A wheel motor's rotor shaft, which also drives the planets and carries the brake. Positions are from the tread's middle; the motor is on the plus side.

- Peak torque 3.9 N m, brake 2 N m, 2,000 rpm, both ways. 300 a year.
- 12 teeth, module 0.8, 20°, meshing with three planets of 48 teeth (shift −0.4) at 24 mm, from −5 to 4.8 mm.
- Bearings: 8 × 22 × 7 mm from −14 to −7 mm, 12 × 24 × 6 mm from 47.2 to 53.2 mm.
- Lip seal for 14 mm, from 14.5 to 19.5 mm. The shaft goes in through it, teeth first.
- Rotor: 20 mm bore, glued on from 21 to 45 mm.
- Brake hub: 8 mm bore, −24 to −14 mm, with a flat 3.2 mm from the centre that ends at −15.5 mm; the rest of the bore is round. An M4 stud clamps it from the end.

The teeth's root circle is 8.24 mm, so a separate pinion on an 8 mm shaft would have no wall left. The sun is cut on the shaft itself. Twelve plain teeth would be undercut; a shift of +0.4 avoids it and matches the planets' −0.4.

Turned 16MnCr5 is hobbed and case-hardened, then both bearing seats and the seal's track are ground in one holding.

Beside the teeth an 8 mm neck, 8.3 mm long, lets the hob run out. It is also the thinnest place under motor torque: 3.9 N m twists it with 39 MPa. The tooth tips measure 11.84 mm and pass the 14 mm seal unhurt.

A 23 mm collar stops the rotor, which sits on 19.96 mm to leave room for glue. The tail ends at −23.8 mm, 0.2 mm inside the brake hub, so the stud's shoulder clamps the hub.

CAD program (CadQuery, mm):

```python
"""Sun shaft."""

from math import atan2, cos, degrees, hypot, pi, radians, sin, sqrt, tan
import cadquery as cq

PITCH = {2.5: 0.45, 3: 0.5, 4: 0.7, 5: 0.8}  # ISO 261 coarse threads
DRILL_POINT = 140
GLUE_GAP = 0.04
BEARING_PRESS = 0.01  # k5: the front bearing's seat is this much over the bearing's bore
CLAMP_GAP = 0.2  # the tail ends this far inside the brake hub, so that the stud clamps the hub itself
LEAD_IN = 0.5


def polar(r, angle):
    return r * cos(radians(angle)), r * sin(radians(angle))


def evenly(count, start=0):
    return [start + 360 * k / count for k in range(count)]


def involute(angle):
    return tan(angle) - angle


PRESSURE = radians(20)

WAVE_T = 0.8
REAR_BEARING, FRONT_BEARING, SHAFT_SEAL = (8, 22, 7), (12, 24, 6), (14, 24, 5)  # 608 and 6901
BRAKE_FACE = -14
BRAKE_HUB_END = -24
SHAFT_FLAT = 3.2
STACK = 19.5
ROTOR_BORE = 20
ROTOR_SEAT = 21
CAP_INSIDE = 54
SUN_END = 5.2
HOLDER_THREAD = 4
HOLDER_DEPTH = 8.5
MODULE, TEETH, SHIFT = 0.8, 12, 0.4
BACKLASH = 0.03  # off the tooth's thickness
SUN_OUTER = MODULE * (TEETH / 2 + 1 + SHIFT)  # radius
SUN_INNER = MODULE * (TEETH / 2 - 1.25 + SHIFT)
FRONT_BEARING_AT, SHAFT_SEAL_AT = CAP_INSIDE - WAVE_T - FRONT_BEARING[2], STACK - SHAFT_SEAL[2]
REAR_SEAT_END = BRAKE_FACE + REAR_BEARING[2]
SHAFT_TAIL, SHAFT_END, FRONT_SEAT_D = BRAKE_HUB_END + CLAMP_GAP, FRONT_BEARING_AT + FRONT_BEARING[2], FRONT_BEARING[0] + BEARING_PRESS
SEAL_TRACK, SEAL_TRACK_END = SHAFT_SEAL_AT - 1, STACK + 0.5
SEAL_CHAMFER = 0.8
SUN_NECK = 8  # the hob's run-out
FLAT_END = BRAKE_FACE - 1


def flank(count=5):
    """(radius, half angle in degrees) up one involute flank."""
    pitch_r = MODULE * TEETH / 2
    base_r = pitch_r * cos(PRESSURE)
    half = (MODULE * (pi / 2 + 2 * SHIFT * tan(PRESSURE)) - BACKLASH) / (2 * pitch_r) + involute(PRESSURE)
    first, last = (sqrt(max((r / base_r) ** 2 - 1, 0)) for r in (SUN_INNER, SUN_OUTER))
    rolls = [first + (last - first) * k / (count - 1) for k in range(count)]
    return [(base_r * hypot(1, t), degrees(half - t + atan2(t, 1))) for t in rolls]


def teeth(low):
    """The outline of the sun at this level, with a tooth at angle 0."""
    side, step = flank(), 360 / TEETH
    foot = side[0][1]
    outline = cq.Workplane("XY", origin=(0, 0, low)).moveTo(*polar(SUN_INNER, -foot))
    for a in evenly(TEETH):
        up, down = [polar(r, a - h) for r, h in side], [polar(r, a + h) for r, h in side[::-1]]
        root = [polar(SUN_INNER, a + turn) for turn in (foot, step / 2, step - foot)]
        outline = (
            outline.lineTo(*up[0])
            .spline(up[1:], includeCurrent=True)
            .threePointArc(polar(SUN_OUTER, a), down[0])
            .spline(down[1:], includeCurrent=True)
            .lineTo(*root[0])
            .threePointArc(root[1], root[2])
        )
    return outline.close()


tail = (
    cq.Workplane("XY", origin=(0, 0, SHAFT_TAIL))
    .circle(REAR_BEARING[0] / 2)
    .extrude(REAR_SEAT_END - SHAFT_TAIL)
    .faces("<Z")
    .chamfer(LEAD_IN)
)

sun = teeth(REAR_SEAT_END).extrude(SUN_END - REAR_SEAT_END)

# neck, seal track, rotor's flange and seat, front bearing's shoulder and seat
seal_r, rotor_r, front_r = SHAFT_SEAL[0] / 2, (ROTOR_BORE - GLUE_GAP) / 2, FRONT_SEAT_D / 2
rotor_end = FRONT_BEARING_AT - 0.5
front = (
    cq.Workplane("XZ")
    .polyline([
        (0, SUN_END),
        (SUN_NECK / 2, SUN_END),
        (SUN_NECK / 2, SEAL_TRACK),
        (seal_r - SEAL_CHAMFER, SEAL_TRACK),
        (seal_r, SEAL_TRACK + SEAL_CHAMFER),
        (seal_r, SEAL_TRACK_END),
        (23 / 2, SEAL_TRACK_END),
        (23 / 2, ROTOR_SEAT),
        (rotor_r, ROTOR_SEAT),
        (rotor_r, rotor_end - LEAD_IN),
        (rotor_r - LEAD_IN, rotor_end),
        (15.5 / 2, rotor_end),
        (15.5 / 2, FRONT_BEARING_AT),
        (front_r, FRONT_BEARING_AT),
        (front_r, SHAFT_END - LEAD_IN),
        (front_r - LEAD_IN, SHAFT_END),
        (0, SHAFT_END),
    ])
    .close()
    .revolve(360, (0, 0, 0), (0, 1, 0))
)

flat = (
    cq.Workplane("XY", origin=(SHAFT_FLAT, 0, SHAFT_TAIL))
    .box(REAR_BEARING[0] - SHAFT_FLAT, REAR_BEARING[0], FLAT_END - SHAFT_TAIL, centered=(False, True, False))
)

# holder's thread
drill_r = (HOLDER_THREAD - PITCH[HOLDER_THREAD]) / 2
drill_depth = HOLDER_DEPTH + 2 * PITCH[HOLDER_THREAD]
tip = drill_r / tan(radians(DRILL_POINT / 2))
holder_tap = (
    cq.Workplane("XZ", origin=(0, 0, SHAFT_TAIL))
    .polyline([
        (0, 0),
        (HOLDER_THREAD / 2, 0),
        (HOLDER_THREAD / 2, HOLDER_DEPTH),
        (drill_r, HOLDER_DEPTH),
        (drill_r, drill_depth),
        (0, drill_depth + tip),
    ])
    .close()
    .revolve(360, (0, 0, 0), (0, 1, 0))
)

result = sun.union(tail).union(front).cut(flat).cut(holder_tap)
```
